A helium refrigerator cools the inside of a vacuum pump. This part is its first-stage cylinder, between the warm base plate and a copper heat station near 77 K.

- Datum: its cold end, which stands on the station's floor. The station's sleeve, 52.0 mm in bore, surrounds the first 52 mm.
- The base's outer face is 163 mm from the datum. The base is 17 mm thick, with a 55.0 mm bore and a 57.2 mm counterbore, 3 mm deep, in that face. The drive's O-ring, 80 mm in bore, seals on the same face. Both joints are brazed.
- A displacer with a 50 mm PTFE seal goes in from the base's side. The seal runs between 124 and 154 mm from the datum.
- Helium inside at 20 bar, and at up to 24 bar, where the relief valve opens, with a factor of 2 on yield; vacuum outside.
- Heat conducted from the base at 300 K to the station: at most 5 W.
- 600 a year.

The wall has to hold pressure and yet conduct little heat. 304L conducts poorly for a metal, and it can be brazed. At 0.97 mm thick, the hoop stress at 24 bar is 2.4 × 25 / 0.97 = 62 MPa. Annealed by the brazing it yields at about 170 MPa, a factor of 2.7.

Between sleeve and base, 94 mm of tube is bare. With a mean conductivity of 12.3 W/m K it carries 12.3 × 155 × 10⁻⁶ × 223 / 0.094 = 4.5 W. A wall twice as thick would carry 9 W.

The warm end thickens to a 54.94 mm collar for the base's bore, with a 57 mm lip in the counterbore. Helium reaches the whole warm end, out to the lip's edge. At 24 bar it drives the cylinder toward its cold end with 2.4 × 2,552 = 6,100 N, and the lip rests against the base, so the braze doesn't carry that alone.

It is turned from heavy tube; the 50 mm bore is honed true after brazing. A 1 mm chamfer leads the seal in.

CAD program (CadQuery, mm):

```python
"""First cylinder."""

import cadquery as cq

BRAZE = 0.06
BASE_X = 351
BASE_T = 17
BORE1 = 50
TUBE1 = 52
STATION1_X = 180
STATION1_T = 8
COLLAR_D = 55
LIP_D = 57
LIP_T = 3
TUBE1_X = STATION1_X + STATION1_T

end = BASE_X - TUBE1_X

result = (
    cq.Workplane("XY")
    .circle((TUBE1 - BRAZE) / 2)
    .extrude(end)
    .faces(">Z")
    .workplane()
    .circle((COLLAR_D - BRAZE) / 2)
    .extrude(-BASE_T)
    .faces(">Z")
    .workplane()
    .circle(LIP_D / 2)
    .extrude(-LIP_T)
    .faces(">Z")
    .workplane()
    .hole(BORE1)
    .faces(">Z")
    .edges(cq.selectors.RadiusNthSelector(0))
    .chamfer(1)
)
```
